Design the flap that hangs from a mudguard and stops the tyre's spray on a slow yard vehicle. The tyre is 1,500 across and 440 wide, with its axle 750 above the ground. The steel mudguard, 4 mm thick and 460 wide, ends in a straight upright tail that reaches 80 below axle height. The tail has two 8.2 mm holes, 150 either side of the middle and 50 below axle height, for rivets. The flap lies on the tail's outer face.

Guard and flap move with the wheel. Expect kerbs, stones and lashing gear to strike the flap, in all weathers. It must bend and come back, and never reach the ground. We use 1,800 a year.

A flap that gets struck has to give way, so it is rubber sheet, natural rubber, and not steel. It is flat, and at 1,800 a year a steel-rule die cuts outline and holes in one stroke.

The sheet is 8 mm thick, which with the guard's 4 mm makes a 12 mm grip for the rivets. The width is 440, the same as the tyre, which keeps the edges 10 mm inside the guard on each side. From its top edge at axle height the flap hangs 420 down and ends 330 above the ground, clear of kerbs even when the tyre sinks under load.

Two 8.2 mm holes match the tail, 300 apart and 50 below the top edge, so there is plenty of rubber over each rivet to resist tearing. The corners are rounded to 15 mm.

CAD program (CadQuery, mm):

```python
"""Mud flap."""

import cadquery as cq

TYRE_W = 440
FLAP_H, FLAP_T, FLAP_RIVETS = 420, 8, (-150, 150)

result = (
    cq.Workplane("XY")
    .box(TYRE_W, FLAP_H, FLAP_T, centered=(True, True, False))
    .translate((0, -FLAP_H / 2, 0))
    .edges("|Z")
    .fillet(15)
    .cut(
        cq.Workplane("XY")
        .pushPoints([(y, -50) for y in FLAP_RIVETS])
        .circle(8.2 / 2)
        .extrude(FLAP_T)
    )
)
```
